Each arm of a slab lifter's handle is a tube, 32 mm outside and 28.2 mm inside, that has to be joined to a boss on the lifter's leg so that it can be taken off again. With the centre of the boss's front face as datum, the boss has a socket of 25 mm diameter, 21 mm deep, with an M10 screw coming through its floor and reaching 16 mm into the socket; the arm begins at the face, runs forward, and is drilled upright for an M6 bolt 30 mm ahead. The operator's share on one arm is 100 N at 1,005 mm from the face; it is used wet and dusty, and 600 joints a year are to be made.

The joint has to pass 100 N x 1,005 mm = 100 N m from a tube to a socket, so I fill both with one solid piece, turned from 304 bar in one chucking to keep its two diameters in line.

The spigot is 24.95 mm. At the socket's mouth, with the M10 thread taken off, its modulus is about 1,485 mm3, which gives 68 MPa.

In front, 59.5 mm of 28 mm shank lies in the arm. Over that length the moment becomes a pair of forces of some 1.7 kN. A 6.6 mm hole, 30 mm ahead of the face, takes the M6 bolt, which keeps the arm from sliding off or turning.

The screw draws the spigot's end onto the socket's floor. The shoulder is only 1.5 mm wide and would make a poor seat, so it stays 0.5 mm clear of the boss. The thread is 22 mm deep, 6 mm more than the screw reaches.

CAD program (FreeCAD, mm):

```python
"""Arm stub. Origin: the centre of the boss's face; z runs rearward, into the socket, and y downward. The screw draws the spigot onto the socket's floor; the narrow shoulder stays clear."""

import FreeCAD as App
import Part
from FreeCAD import Vector

M10 = (10, 1.5)
CLEAR_M6 = 6.6
EDGE = 0.5  # half the chamfer at the stub's ends
BOSS_Y = -16
ARM_D = 32
STUB_D, STUB_L, STUB_TAP, CROSS_BOLT_Y = 28, 60, 22, -46
SPIGOT_D, BOSS_SOCKET, STUB_GAP = 25, 21, 0.5  # the sockets are bored after welding
Y = Vector(0, 1, 0)
Z = Vector(0, 0, 1)


def drill(shape, at, way, d, deep, point=False):
    """The shape with a hole; a blind one ends in the drill's point."""
    shape = shape.cut(Part.makeCylinder(d / 2, deep, at, way))
    if point:
        shape = shape.cut(Part.makeCone(d / 2, 0, 0.3 * d, at + way * deep, way))
    return shape


def core_hole(thread, deep=0):
    """The tap drill, and how far it goes for a thread of this depth."""
    d, pitch = thread
    return round(d - pitch, 1), round(deep + 1.7 * pitch, 1)


def tap(shape, at, way, thread, deep, point=True):
    """A blind tapped hole, with the core drilled on under the tap's tip."""
    shape = drill(shape, at, way, thread[0], deep)
    return drill(shape, at, way, *core_hole(thread, deep), point)


def boss(at, way, d, high):
    return Part.makeCylinder(d / 2, high, at, way)


def end_rims(shape):
    """The round edges at both ends of a turned piece."""
    rims = [e for e in shape.Edges if isinstance(e.Curve, Part.Circle)]
    heights = [e.CenterOfMass.z for e in rims]
    low, high = min(heights), max(heights)
    return [e for e, z in zip(rims, heights) if z < low + 0.01 or z > high - 0.01]


stub = boss(Vector(0, 0, -STUB_L), Z, STUB_D, STUB_L - STUB_GAP)
stub = stub.fuse(boss(Vector(0, 0, BOSS_SOCKET), Z * -1, SPIGOT_D - 0.05, BOSS_SOCKET + STUB_GAP))
stub = stub.removeSplitter()
stub = stub.makeChamfer(2 * EDGE, end_rims(stub))
stub = tap(stub, Vector(0, 0, BOSS_SOCKET), Z * -1, M10, STUB_TAP)
stub = drill(stub, Vector(0, -ARM_D, CROSS_BOLT_Y - BOSS_Y), Y, CLEAR_M6, 2 * ARM_D)

result = stub
Part.show(result)
```
